A packing machine stands on a shallow sheet pan, open downward, with a castor at each corner. This part lies across one end inside the pan and links two castors to the column above.

Datum: middle of the part's underside; x toward the machine's near end, y along the part.
- Castor plates 92 mm in x by 64 mm in y, centred at y = ±257.5; four M8 bolts each, 73 x 45 mm apart, from below into DIN 929 weld nuts inside this part
- Two M10 column bolts come from below at x = 32, y = ±75, each through a 25 mm round spacer
- The pan's sheet lies 43.5 mm above the datum, level with which its rim ends
- The pan is 622 mm long inside along y; its end wall is at x = 60.5
- A stiffening rib meets the inner side at x = -56
- Each castor can push up with its rated 800 N; it swivels, and its wheel trails 30 mm from the plate's centre
- Indoor use on smooth floors
- 600 a year

With their wheels trailing outward, the castors push up 212.5 mm outside the column bolts, so this part is a beam first and a mounting plate second. I fold it as a channel from 2.5 mm S235, open upward, and weld its inner edge to the pan from below. The outer edge lies 4.5 mm from the pan's end wall and 43.5 mm deep, where no torch reaches. The pan's sheet needs slots over that edge, 4 x 20 mm and about 100 mm apart, to weld it from above and grind it flush. The model doesn't have these slots yet.

At the bolt hole the channel's section modulus is about 2,530 mm³. The stress is 800 x 212.5 / 2,530 = 67 MPa, before the pan's sheet helps. S235 yields at 235 MPa.

The width of 112 mm leaves 102 mm flat between the bends, so the 92 mm castor plate bears fully. The height of 43.5 mm fills the space under the sheet and brings the underside level with the pan's rim. The length of 616 mm leaves 3 mm at each end for dropping it in.

Holes are 10.5 mm for the castors' M8 bolts and 11 mm for the column's M10. The M8 weld nuts have centring collars of 10.5 mm, which are 1.5 mm too wide for the usual 9 mm clearance hole. The nuts are welded on before the channel goes into the pan, since no spanner reaches inside it afterwards. At 600 a year, laser cutting and two folds need no special tool. It is powder coated with the welded base.

The model, in build123d:

```python
"""Base channel."""

import math
from build123d import *

X, Y, Z = Vector(1, 0, 0), Vector(0, 1, 0), Vector(0, 0, 1)
SIDES = (-1, 1)
DEPTH = 625
CLEAR = {3: 3.4, 4: 4.5, 5: 5.5, 6: 6.6, 8: 9, 10: 11}
WELD_NUT_HOLE = 10.5  # takes the centring collar of an M8 weld nut, DIN 929
STAND_T = 1.5
CASTOR_HOLES = (73, 45)
CASTOR_INSET = (62, 55)
BASE_H = 45
BASE_CHANNEL_W, BASE_CHANNEL_L, BASE_CHANNEL_T = 112, 616, 2.5
COLUMN_W = 60
COLUMN_BOLT_SPAN = 150


def outline(*corners):
    """A closed outline through corners (u, v), or (u, v, radius) where it is rounded."""
    points = [Vector(*corner[:2]) for corner in corners]
    edges, ends = [], []
    for k, corner in enumerate(corners):
        here, radius = points[k], sum(corner[2:])
        back, on = (points[k - 1] - here).normalized(), (points[(k + 1) % len(points)] - here).normalized()
        half = math.radians(back.get_angle(on)) / 2
        ends.append([here + way * radius / math.tan(half) for way in (back, on)])
        if radius:
            crown = here + (back + on).normalized() * radius * (1 / math.sin(half) - 1)
            edges.append(Edge.make_three_point_arc(ends[k][0], crown, ends[k][1]))
    edges += [Edge.make_line(a[1], b[0]) for a, b in zip(ends, ends[1:] + ends[:1]) if (b[0] - a[1]).length > 1e-6]
    face = Face(Wire(edges))
    return face if face.normal_at().Z > 0 else -face


def folded(t, *corners):
    """The section of sheet that lies to the left of a line of corners. Bends have an inner radius of t, or the corner's third number."""
    points = [Vector(*corner[:2]) for corner in corners]
    lefts = [Z.cross(b - a).normalized() for a, b in zip(points, points[1:])]
    near, far = [], []
    for corner, here, before, after in zip(corners, points, lefts[:1] + lefts, lefts + lefts[-1:]):
        across = here + (before + after) * t / (1 + before.dot(after))
        inner, turn = sum(corner[2:]) or t, before.cross(after).Z
        radii = (0, 0) if abs(turn) < 1e-9 else (inner + t, inner) if turn > 0 else (inner, inner + t)
        near.append((here.X, here.Y, radii[0]))
        far.append((across.X, across.Y, radii[1]))
    return outline(*near, *reversed(far))


def grid(u_span, v_span):
    """The four corners of a centred hole pattern."""
    return [(i * u_span / 2, k * v_span / 2) for i in SIDES for k in SIDES]


def prism(sketch, axis, start, end, mode=Mode.ADD):
    plane = Plane.YZ if axis == X else Plane.XZ if axis == Y else Plane.XY
    low, high = sorted((start, end))
    add(extrude(Pos(axis * low) * plane.location * sketch, high - low, dir=axis, mode=Mode.PRIVATE), mode=mode)


def rounds(d, axis, start, end, centres=((0, 0),), mode=Mode.ADD):
    with BuildSketch() as circles:
        with Locations(*centres):
            Circle(d / 2)
    prism(circles.sketch, axis, start, end, mode)


def holes(d, axis, start, end, centres=((0, 0),)):
    rounds(d, axis, start, end, centres, Mode.SUBTRACT)


half, high, t = BASE_CHANNEL_W / 2, BASE_H - STAND_T, BASE_CHANNEL_T
with BuildPart() as p:
    prism(folded(t, (-half, high), (-half, 0), (half, 0), (half, high)), Y, -BASE_CHANNEL_L / 2, BASE_CHANNEL_L / 2)
    holes(WELD_NUT_HOLE, Z, 0, t, [(u, v + s * (DEPTH / 2 - CASTOR_INSET[1])) for s in SIDES for u, v in grid(*CASTOR_HOLES)])
    holes(CLEAR[10], Z, 0, t, [(CASTOR_INSET[0] - COLUMN_W / 2, s * COLUMN_BOLT_SPAN / 2) for s in SIDES])

result = p.part
```
